- Holds a hollow sheet-metal mast on a robot's top plate. One per robot, 200 a year.
- Datum: the plate's upper face, midway between two 5 mm dowels at x ±40; y runs to the rear.
- Plate: M6 threads at (±40, ±32). A cable entry 49 mm across stands 2 mm high at the datum.
- Mast: lowered over this part. Inside faces at x ±55, front y −45, back y +63; front corners have a 3 mm inside bend.
- Mast screws: M4 through both flanks at y −16 and +34, 24 mm up. They are reached only from outside.
- Water in the mast must leave by an 8 mm notch in the middle of its back.
- Load: a hand strikes a stop button 413 mm up, sideways, with 150 N.

The mast drops over a U-shaped channel, bent from 3 mm 5052 after laser cutting. It is 109.4 wide outside, which leaves 0.3 mm a side. It begins at y −41.7, just behind the mast's front bends, and ends 0.3 mm before its back. Press-in M4 nuts in the 34 mm legs take the side screws.

The blow makes 150 × 413 = 62,000 N mm. Over 106 mm between the legs that is a pull of 580 N. It acts 13 mm outside the M6 screws, so the base bends with 7,700 N mm. Between the holes on that line (104 − 18) × 3² / 6 = 129 mm³ is left: about 60 MPa, well inside the sheet's strength.

A 56 mm hole clears the cable entry, and an 8 mm slot leads water from it to the notch. The dowel hole at x −40 is reamed round, to 5.05, and locates the foot. The one at x +40 is a slot, 5.2 wide and 7 long in x, and holds the mast's heading. With two round holes some feet would need easing by hand: the play in the holes would take up only 0.05 mm of error in their spacing, and laser cutting can miss by 0.1. In the slot the foot can turn by only 0.125 / 80, or 0.09°, either way.

The part in CadQuery (millimetres):

```python
"""Mast foot. A channel on two dowels; the mast goes down over it.
Drawn in the robot's coordinates: the datum between the dowels, on the plate's upper face, is at (0, PLATE_Y, PLATE_TOP) = (0, 208, 489)."""

import cadquery as cq

THIN, THICK = 2, 3  # the two sheet gauges
SLIP = 0.3  # a side, where one bent piece goes into another
CLEAR = {2.5: 2.9, 3: 3.4, 4: 4.5, 5: 5.5, 6: 6.6, 8: 9}
CLINCH = {4: (5.4, 7.9, 2), 5: (6.4, 8.7, 2), 6: (8.7, 11, 4)}  # self-clinching nuts: hole, body, height
DOWEL_SLIP, DOWEL_SLOT = 5.05, (7, 5.2)  # the first dowel locates the foot; the second stands in a slot, and only keeps it from turning
COVER_TOP = 480
RISER_TOP = COVER_TOP - THIN
PLATE_Z = RISER_TOP + THICK
PLATE_T = 8
PLATE_Y = 208
PLATE_TOP = PLATE_Z + PLATE_T
FOOT_SCREWS = [(x, PLATE_Y + y) for x in (-40, 40) for y in (-32, 32)]
FOOT_DOWELS = [(-40, PLATE_Y), (40, PLATE_Y)]
MAST_X, MAST_Y = 58, (160, 274)
BRACKET_X = MAST_X - THICK - SLIP
MAST_SCREWS = [(192, 513), (242, 513)]
DRAIN_W = 8


def block(x0, x1, y0, y1, z0, z1):
    return cq.Workplane("XY", origin=(x0, y0, z0)).box(x1 - x0, y1 - y0, z1 - z0, centered=False)


front, back = MAST_Y[0] + 2 * THICK + SLIP, MAST_Y[1] - THICK - SLIP
channel_top = MAST_SCREWS[0][1] + 10
inner_x = BRACKET_X - THICK

# the channel, bent to an inside radius of one thickness
outer = block(-BRACKET_X, BRACKET_X, front, back, PLATE_TOP, channel_top).edges("|Y and <Z").fillet(2 * THICK)
inner = block(-inner_x, inner_x, front - 1, back + 1, PLATE_TOP + THICK, channel_top + 1).edges("|Y and <Z").fillet(THICK)
foot = outer.cut(inner)

# clinch nuts for the mast's screws, in both walls
foot = foot.cut(
    cq.Workplane("YZ").pushPoints(MAST_SCREWS).circle(CLINCH[4][0] / 2).extrude(BRACKET_X + 1, both=True)
)

# screws, dowels and the central opening, in the floor
floor = cq.Workplane("XY", origin=(0, 0, PLATE_TOP))
foot = (
    foot.cut(floor.pushPoints(FOOT_SCREWS).circle(CLEAR[6] / 2).extrude(THICK))
    .cut(floor.pushPoints(FOOT_DOWELS[:1]).circle(DOWEL_SLIP / 2).extrude(THICK))
    .cut(floor.pushPoints(FOOT_DOWELS[1:]).slot2D(*DOWEL_SLOT).extrude(THICK))
    .cut(floor.pushPoints([(0, PLATE_Y)]).circle(56 / 2).extrude(THICK))
    .cut(block(-DRAIN_W / 2, DRAIN_W / 2, PLATE_Y, back, PLATE_TOP, PLATE_TOP + THICK))
)

result = foot
```
